The left drive wheel of a floor robot hangs on a swinging gearbox, and this is its main half. Datum: motor shaft and motor face, outboard positive, axle side "behind". The motor is 27.7 mm across, with a 10 mm pilot and M2.5 holes 8 mm above and below the shaft. Gear pins of 2 mm stand 14.5 and 33.4 mm behind, starting at 0.8 mm. The axle's bush (10 by 6 mm) lies 57.4 mm behind, from −3 to 3 mm; gears reach 19.8 mm round it. A cover closes the box at 15.5 mm. The arm pivots in a 33.3 mm bearing from −7.3 to −5 mm. A spring pulls rearward with 20.6 N, 33 mm above the shaft. Raised, the arm meets a roof 23 mm up; at 22° down, an edge 13.5 mm behind and 25.3 mm up, and a switch 12.5 mm out. The bush takes 50 N. Yearly: 20,000.

One moulding locates the motor and the inboard ends of pins and axle, so their centres come from one tool. I choose PC-ABS for its stiffness and low shrinkage, with walls and floor of 2 mm.

The outline wraps circles of 17.5 mm round the motor and 23 mm round the axle, so the rear of the case itself meets the roof. Inboard of the floor a collar surrounds the motor with 0.3 to 0.4 mm of room. Its end steps down to 33 mm as the pivot's journal, with a shoulder that locates the arm sideways.

A horn 3 mm thick rises to the spring, which hooks in a 3 mm eye. At the case's edge the pull bends it with 20.6 × 15.5 = 319 N mm; a section nearly 13 mm wide sees about 4 MPa. A finger runs outboard from the horn to 14.5 mm, where it reaches stop and switch. It ends 1 mm below the eye's centre, so the hook can close round the horn.

Pin holes are 1.98 mm for a press fit, and the bush's seat is 9.94 mm.

The model, in CadQuery:

```python
"""Gear case left."""

import math
import cadquery as cq

DRAFT = 1  # walls and bosses
RIB_DRAFT = 0.6  # ribs, bores and deep cores
PILOT = 2.35
SMALL_BOSS = 5
SMALL_PILOT = 1.8
SEAT_LAND = 2.9  # the length of a moulded press seat that has no draft
SIDES = (-1, 1)  # below and above the line from motor to axle
STAGES = [(0.5, 12, 46), (0.6, 12, 51), (0.8, 12, 48)]
STATIONS = [sum(m * (a + b) / 2 for m, a, b in STAGES[:k]) for k in range(4)]  # motor, two pins, axle
ARM = STATIONS[3]
CASE = [(0, 17.5), (ARM, 23), (ARM + 25.5, 5.5)]  # circles that the gear case wraps
CASE_H, CASE_WALL = 15.5, 2
ARM_SCREW_R = 24.5  # from the axle to the screw behind the wheel
CASE_SCREWS = {(-13, 0): 180, (17, 15): 90, (17, -15): -90, (ARM + ARM_SCREW_R, 0): 0}  # each with the bearing of its nearest wall
GEAR_Z0 = 3.2
GEAR_PIN_D = 2
GEAR_PIN_Z = 0.8
FIRST_Z = 5
COLLAR_D = 33
COLLAR_L = 8
SHOULDER_L = 4.7
HORN_R, HORN_T, HORN_BACK = 33, 3, 3
FINGER_R, FINGER_NOSE, FINGER_T = HORN_R - 1, HORN_BACK + 0.5, 2.4  # the horn's finger ends below the spring's hook, and its nose works the drop switch
BUSH, BUSH_Z = (6, 10, 6), (-3, 15)  # sintered bushes
MOTOR_D = 27.7
MOTOR_BOSS = 10
MOTOR_SCREW = 8


def tan(angle):
    return math.tan(math.radians(angle))


def wrap(workplane, circles, inset=0):
    """The outline that a band takes round three circles (x, radius) in a row."""
    def on(circle, a):
        x, r = circle
        return x + (r - inset) * math.cos(a), (r - inset) * math.sin(a)

    first, middle, last = circles
    t1, t2 = [math.acos((r0 - r1) / (x1 - x0)) for (x0, r0), (x1, r1) in zip(circles, circles[1:])]
    return (
        workplane.moveTo(*on(first, t1))
        .threePointArc(on(first, math.pi), on(first, -t1))
        .lineTo(*on(middle, -t1))
        .threePointArc(on(middle, -(t1 + t2) / 2), on(middle, -t2))
        .lineTo(*on(last, -t2))
        .threePointArc(on(last, 0), on(last, t2))
        .lineTo(*on(middle, t2))
        .threePointArc(on(middle, (t1 + t2) / 2), on(middle, t1))
        .close()
    )


def peg(x, y, d, z0, z1, angle=DRAFT):
    """A round boss or hole, d across at z0 and narrower toward z1."""
    high, base, axis = abs(z1 - z0), cq.Vector(x, y, z0), cq.Vector(0, 0, math.copysign(1, z1 - z0))
    if angle:
        solid = cq.Solid.makeCone(d / 2, d / 2 - high * tan(angle), high, base, axis)
    else:
        solid = cq.Solid.makeCylinder(d / 2, high, base, axis)
    return cq.Workplane(obj=solid)


def pilot(x, y, z0, z1, d=PILOT, angle=RIB_DRAFT):
    """A hole for a tapping screw that enters at z0, with its lead-in."""
    return peg(x, y, d, z0, z1, angle).union(peg(x, y, d + 0.8, z0, z0 + math.copysign(0.7, z1 - z0), 35))


def press_seat(x, y, z0, z1, d):
    """A bore that enters at z0 and tapers to a parallel land of d at its far end."""
    land = z1 + math.copysign(SEAT_LAND, z0 - z1)
    return pilot(x, y, z0, land, d + 2 * abs(land - z0) * tan(RIB_DRAFT)).union(peg(x, y, d, land, z1, 0))


floor, collar_bore, r = CASE_WALL, MOTOR_D + 0.8, SMALL_BOSS / 2
ramp, front = [(HORN_BACK, FINGER_R - 3), (FINGER_NOSE, FINGER_R - 1.5)], HORN_BACK - FINGER_T

case = wrap(cq.Workplane("XY"), CASE).extrude(CASE_H, taper=RIB_DRAFT)

horn = (
    cq.Workplane("XY")
    .polyline([(-11, 13), (HORN_BACK, 13), *ramp, (FINGER_NOSE, HORN_R + 3.5), (-5, HORN_R + 3.5)])
    .close()
    .moveTo(-1, HORN_R)
    .circle(1.5)  # eye for the spring
    .extrude(HORN_T)
    .edges("|Z and >Y")
    .fillet(1.5)
)

# meets the lower stop and the drop switch
finger_h = CASE_H - 1 - HORN_T
finger = (
    cq.Workplane("XY", origin=(0, 0, HORN_T))
    .polyline([(front, 16), (HORN_BACK, 16), (HORN_BACK, FINGER_R), (front, FINGER_R)])
    .close()
    .extrude(finger_h, taper=RIB_DRAFT)
)
slope = (ramp[1][1] - ramp[0][1]) / (ramp[1][0] - ramp[0][0])
nose = (
    cq.Workplane("XY", origin=(0, 0, HORN_T))
    .polyline([(front, ramp[0][1] - slope * FINGER_T), ramp[1], (FINGER_NOSE, FINGER_R), (front, FINGER_R)])
    .close()
    .extrude(finger_h, taper=RIB_DRAFT)
)
case = case.union(horn).union(finger.union(nose))

# the hollow leaves the screw bosses standing
boss = (
    cq.Workplane("XY", origin=((12 - r) / 2, 0, floor))
    .placeSketch(cq.Sketch().rect(12 + r, 2 * r).vertices().fillet(r - 0.3))
    .extrude(CASE_H - floor, taper=RIB_DRAFT)
)
end = (
    cq.Workplane("XY", origin=((CASE[2][0] + 100) / 2, 0, floor))
    .rect(100 - CASE[2][0], 20)
    .extrude(CASE_H - floor, taper=RIB_DRAFT)
)
top = cq.Workplane(cq.Plane((0, 0, CASE_H), (1, 0, 0), (0, 0, -1)))
hollow = wrap(top, CASE, CASE_WALL).extrude(CASE_H - floor, taper=RIB_DRAFT).cut(end)
for (x, y), turn in CASE_SCREWS.items():
    hollow = hollow.cut(boss.rotate((0, 0, 0), (0, 0, 1), turn).translate((x, y, 0)))
case = case.cut(hollow)

# motor collar and the outer end of the axle boss
case = (
    case.union(peg(0, 0, 2 * CASE[0][1], 0, -SHOULDER_L))
    .union(peg(0, 0, COLLAR_D, -SHOULDER_L, -COLLAR_L, RIB_DRAFT))
    .union(peg(ARM, 0, BUSH[1] + 4, 0, BUSH_Z[0] - 1.5))
    .cut(peg(0, 0, collar_bore, -COLLAR_L, 0))
)

# gear pin and axle bosses inside
case = (
    case.union(peg(STATIONS[1], 0, 5, floor, FIRST_Z - 0.2))
    .union(peg(STATIONS[2], 0, 5.5, floor, GEAR_Z0 - 0.2))
    .union(peg(ARM, 0, BUSH[1] + 4, floor, BUSH_Z[0] + BUSH[2]))
)

for x, y in CASE_SCREWS:
    case = case.cut(pilot(x, y, CASE_H, floor + 1, SMALL_PILOT))
for x in STATIONS[1:3]:
    case = case.cut(peg(x, 0, GEAR_PIN_D - 0.02, FIRST_Z, GEAR_PIN_Z, 0))
case = case.cut(press_seat(ARM, 0, BUSH_Z[0] + BUSH[2], BUSH_Z[0], BUSH[1] - 0.06))

# motor boss and screws
case = case.cut(peg(0, 0, MOTOR_BOSS + 0.1, 0, floor, 0))
for s in SIDES:
    case = case.cut(peg(0, s * MOTOR_SCREW, 2.8, 0, floor, 0))

result = case
```
